Behind each crankshaft bearing in a robot reducer there is a gap that differs from unit to unit, and something must fill it exactly.

- The bearing's cup is 52 mm outside, with a 1 mm corner radius and a 40.6 mm opening at its back. Its rollers and cage turn inside that opening.
- The cup sits in a 52 mm bore. A bore circlip, DIN 472 52 × 2, lies about 2 mm behind it.
- The part passes the cup's axial load to the circlip: about 2.6 kN in normal running and 15 kN in an emergency stop.
- It stands still, in grease, at up to 60 °C.
- It must go in by hand after the gap has been measured.
- 12,000 a year.

A flat ring does the job, because only its thickness has to be exact. It is stamped from C45, which suits 12,000 a year, and both faces are ground to the gap measured on each crank. The nominal thickness is 2 mm.

The outside is 51.6 mm, 0.4 mm under the bore, so the ring drops in by hand.

The inside is 44 mm, clear of the cup's 40.6 mm opening and so of the cage. With the cup's corner radius, the two touch from 44 to 50 mm, which is 443 mm². At 15 kN that is 34 MPa, so the ring needs no hardening.

The part in CadQuery (millimetres):

```python
"""Crank spacer. Each crankshaft has two: the upper one sets its height, the lower one its bearings' preload."""

import cadquery as cq

SPACER_T = 2  # nominal; each spacer is ground to its measured gap
RING_PLAY = 0.4  # spacers on their seats
TAPER_OD = 52
CRANK_SPACER_ID = 44  # clear of the opening in the cup's back
inside = CRANK_SPACER_ID
outside = TAPER_OD - RING_PLAY
thickness = SPACER_T

ring = cq.Workplane("XY").circle(outside / 2).circle(inside / 2).extrude(thickness)

result = ring
```
